- Two of these plates form the fork in which a tensioning arm swings. Each machine has two arms, so 600 a year.
- Datum: the arm's fold axis; x outward, z above the floor.
- Inner end: a steel knuckle, 31 mm wide, z = 33 to 58, reaching out to x = 68. It has an M8 cross thread at x = 32, z = 45.5.
- Swing pin: 12 mm, at x = 147, z = 48, through both plates. The arm is 30 mm square.
- Stop: a buffer's seat, 8 mm thick and 40 mm long, sits between the plates around x = 210, z = 70, parallel to an arm leaning out 38°.
- Load: about 100 N m on the pair at the knuckle's end, with the arm driven against its stop.

Two flat plates welded to the knuckle's sides make the fork without a bend, and the 31 mm knuckle spaces them so that the arm has 0.5 mm on each side.

I cut them from 4 mm S235 with a body 46 mm deep. Each takes half of the 100 N m: 50 N m on 4 × 46² / 6 = 1,411 mm³ is 35 MPa, moderate for a welded joint that is loaded at every garment. They overlap the knuckle by 45 mm, which gives the welds length.

The outer end rises in a slanted, rounded horn to about z = 92, so the buffer's seat is welded between the plates and passes the stop's force straight back to the pin. The 12 mm pin holes are reamed in line through both plates. A 9 mm hole clears the M8 screw. One outline serves both sides of both arms.

The part in CadQuery (millimetres):

```python
"""Bracket side. Here x runs outward from the machine's middle, so the arm's fold axis lies at x = 308; z is the height above the floor."""

import cadquery as cq

CLEAR = {3: 3.4, 4: 4.5, 5: 5.5, 6: 6.6, 8: 9, 10: 11}  # ISO 273
PIN_D = 12
FOLD_X = 308
FOLD_Z = 45.5
FOLD_SCREW_X = 340
SWING_PIN = (455, 48)


def flat(thickness, outline):
    """A plate that lies evenly about y = 0, so that it serves on either side of the machine."""
    plate = (
        cq.Workplane("XZ", origin=(0, thickness / 2, 0))
        .polyline([(x, z) for x, z, radius in outline])
        .close()
        .extrude(thickness)
    )
    for x, z, radius in outline:
        plate = plate.edges("|Y").edges(cq.selectors.NearestToPointSelector((x, 0, z))).fillet(radius)
    return plate


def make_bracket_side():
    side = flat(4, [(FOLD_X + 23, 22, 3), (503, 22, 8), (536, 84, 5), (524, 94, 5), (498, 68, 10), (FOLD_X + 23, 68, 3)])
    side = side.faces("<Y").workplane(origin=(0, 0, 0)).pushPoints([SWING_PIN]).hole(PIN_D)
    side = side.faces("<Y").workplane(origin=(0, 0, 0)).pushPoints([(FOLD_SCREW_X, FOLD_Z)]).hole(CLEAR[8])
    return side


result = make_bracket_side()
```
